- Supports one end of a prosthetic knee's fixed axle in a cast aluminium frame.
- Datum: the knee's middle plane, distances measured outward along the axle.
- Frame boss: 26 mm across, from 25.35 to 35 mm, with an 18 mm reamed hole. The frame is open between its two bosses.
- Axle: 15.99 mm in diameter, slid in from outside after the insert is in place, and drawn out for service.
- Thrust washer: 16 × 26 × 1 mm. It runs between the knee head and this part, with its outer face at 24.05 mm.
- Load: 4.5 kN across the axle, half of the damper's 9 kN, and side thrust outward from the washer.
- Splashed with rain and sweat.
- 3,000 a year.

An axle that is drawn out for service would wear a cast aluminium hole, and the washer needs a smooth face to run on. One flanged sleeve gives both. It is turned from stainless 303 bar, which stands the sweat.

The body is 18.03 mm across for a press fit in the 18 mm hole, with a 0.8 mm lead-in. It goes in from the inside until its flange meets the boss, so side thrust pushes it home and never out. The flange is 26 mm across like the washer, and 1.3 mm thick, which fills the space from boss to washer.

Pressing closes the bore a little. It is therefore bored to 16.02 mm, to end near 16.00 round the 15.99 mm axle. The sleeve reaches the boss's outer face, 10.95 mm in all, and the pressure under the axle is 4,500 / (16 × 10.3) = 27 MPa.

The model, in CadQuery:

```python
"""Axle insert. z = 0 is its outer end, 35 mm from the knee's middle plane; z points inward, toward the flange."""

import cadquery as cq

AXLE_BOSS_X = 35
AXLE_SEAT_D = 18
FLANGE_T = 1.3
HEAD_W = 46
AXLE_D = 16
THRUST_D = 26
THRUST_T = 1
END_PLAY = 0.05
INSERT_TIGHT, INSERT_CLOSES = 0.03, 0.02  # an insert's bore closes as it is pressed in
AXLE_INSERT_X = HEAD_W / 2 + THRUST_T + END_PLAY
AXLE_INSERT_L = AXLE_BOSS_X - AXLE_INSERT_X

seat_r = (AXLE_SEAT_D + INSERT_TIGHT) / 2

piece = (
    cq.Workplane("XZ")
    .polyline([
        (0, 0),
        ((AXLE_SEAT_D - 0.6) / 2, 0),
        (seat_r, 0.8),
        (seat_r, AXLE_INSERT_L - FLANGE_T),
        (THRUST_D / 2, AXLE_INSERT_L - FLANGE_T),
        (THRUST_D / 2, AXLE_INSERT_L),
        (0, AXLE_INSERT_L),
    ])
    .close()
    .revolve(360, (0, 0, 0), (0, 1, 0))
)

# pin seat
piece = piece.faces(">Z").workplane(origin=(0, 0, 0)).hole(AXLE_D + INSERT_CLOSES)

# lead-in at both ends
piece = piece.edges(cq.selectors.RadiusNthSelector(0)).chamfer((0.6 - INSERT_CLOSES) / 2)

result = piece
```
